A small circuit board that amplifies a press's force signal needs a closed, dustproof housing on the outside of the press's steel body, where it is shaken by every stroke. The datum is the middle of the mounting flat, which is 26 mm wide and 92 mm long and has two M5 threads 58 mm apart along it. The board is 44 x 50 x 1.6 mm with M3 holes at 34 x 40 mm; two M12 x 1.5 cable glands with 10 mm of thread enter one end, 22 mm apart, and an M16 x 1.5 connector with 8 mm of thread the other, all 18 mm above the flat; a lid with a 2 mm gasket is held by four M4 screws at 80 x 54 mm. Make 120 a year.

A die-cast box would need a mould that 120 a year cannot repay, so I mill it from a block of 6061, tumble it and powder coat it.

The block is 90 x 64 x 30 mm. The end walls are 10 mm thick, because the glands need that much thread and the lid's M4 screws go down into them. The side walls and the floor are 4 mm.

The pocket is 70 x 56 mm with 6.5 mm corners, which a stout cutter can reach to the floor. Four bosses grow out of the side walls and carry the board 14 mm above the flat. The two M5 screws go through the floor from inside, beyond the board's ends. Above the board 14 mm remain for components and plugs.

The model, in CadQuery:

```python
"""Amplifier box."""

import math
import cadquery as cq

PITCH = {3: 0.5, 4: 0.7, 5: 0.8, 6: 1, 8: 1.25, 10: 1.5, 12: 1.75}
TAP_DRILL = {3: 2.5, 4: 3.3, 5: 4.2, 6: 5, 8: 6.8, 10: 8.5, 12: 10.2}
CLEARANCE = {3: 3.2, 4: 4.5, 5: 5.5, 6: 6.6, 8: 9, 10: 11, 12: 13.5}
COUNTERBORE = {4: (8, 4.5), 5: (9.5, 5.5), 6: (11, 6.5), 8: (14, 9), 10: (17, 11), 12: (20, 13)}  # diameter, depth
BOX_L, BOX_W, BOX_H, BOX_CORNER = 90, 64, 30, 4
BOX_FLOOR, POCKET_L, POCKET_W, POCKET_CORNER = 4, 70, 56, 6.5
BOX_SCREW, BOX_SPAN = (5, 12), 58
PORT_Z, GLAND_SPAN = 18, 22
GLAND_THREAD = (12, 1.5)
OUTLET_THREAD = (16, 1.5)
BOSS_D, BOSS_H, BOSS_GRID = 8, 10, (34, 40)
BOARD_SIZE, BOARD_SCREW = (44, 50, 1.6), (3, 6)
BOARD_Z = BOX_FLOOR + BOSS_H
GASKET_T = 2
LID_T, LID_GRID, LID_SCREW = 7, (80, 54), (4, 12)


def grip(screw, thickness):
    """What a counterbore leaves under a screw's head."""
    return thickness - COUNTERBORE[screw[0]][1]


def thread_depth(screw, clamped):
    """The tap goes two pitches past the screw's tip."""
    return math.ceil(screw[1] - clamped + 2 * PITCH[screw[0]])


def profile(*points):
    """Half the section of a turned piece, from (diameter, z) pairs."""
    return cq.Workplane("XZ").polyline([(d / 2, z) for d, z in points]).close()


def tapped(d, depth):
    """The room of a blind tapped hole below z = 0, drilled three pitches deeper."""
    core, floor = TAP_DRILL[d], depth + 3 * PITCH[d]
    half = profile((0, 0), (d, 0), (d, -depth), (core, -depth), (core, -floor), (0, -floor - 0.3 * core))
    return half.revolve(360, (0, 0, 0), (0, 1, 0)).val()


end_wall = (BOX_L - POCKET_L) / 2

pocket = (
    cq.Workplane("XY", origin=(0, 0, BOARD_Z))
    .rect(POCKET_L, POCKET_W)
    .extrude(BOX_H - BOARD_Z)
    .edges("|Z")
    .fillet(POCKET_CORNER)
)

well = (
    cq.Sketch()
    .rect(POCKET_L, POCKET_W)
    .push([(i * BOSS_GRID[0] / 2, j * POCKET_W / 2) for i in (-1, 1) for j in (-1, 1)])
    .slot(POCKET_W - BOSS_GRID[1], BOSS_D, angle=90, mode="s")  # the board's bosses stand out from the side walls
    .reset()
    .vertices("<Y or >Y")
    .fillet(POCKET_CORNER)
    .reset()
)

board_holes = (
    cq.Workplane("XY", origin=(0, 0, BOARD_Z))
    .rarray(*BOSS_GRID, 2, 2)
    .eachpoint(tapped(BOARD_SCREW[0], thread_depth(BOARD_SCREW, BOARD_SIZE[2])))
)
lid_holes = (
    cq.Workplane("XY", origin=(0, 0, BOX_H))
    .rarray(*LID_GRID, 2, 2)
    .eachpoint(tapped(LID_SCREW[0], thread_depth(LID_SCREW, grip(LID_SCREW, LID_T) + GASKET_T)))
)
floor_holes = (
    cq.Workplane("XY")
    .pushPoints([(-BOX_SPAN / 2, 0), (BOX_SPAN / 2, 0)])
    .circle(CLEARANCE[BOX_SCREW[0]] / 2)
    .extrude(BOX_FLOOR)
)
gland_ports = (
    cq.Workplane("YZ", origin=(-BOX_L / 2, 0, PORT_Z))
    .pushPoints([(-GLAND_SPAN / 2, 0), (GLAND_SPAN / 2, 0)])
    .circle(GLAND_THREAD[0] / 2)
    .extrude(end_wall)
)
outlet_port = (
    cq.Workplane("YZ", origin=(BOX_L / 2, 0, PORT_Z))
    .circle(OUTLET_THREAD[0] / 2)
    .extrude(-end_wall)
)

box = (
    cq.Workplane("XY")
    .rect(BOX_L, BOX_W)
    .extrude(BOX_H)
    .edges("|Z")
    .fillet(BOX_CORNER)
    .cut(pocket)
    .cut(cq.Workplane("XY", origin=(0, 0, BOX_FLOOR)).placeSketch(well).extrude(BOSS_H))
    .cut(board_holes)
    .cut(lid_holes)
    .cut(floor_holes)
    .cut(gland_ports)
    .cut(outlet_port)
)

result = box
```
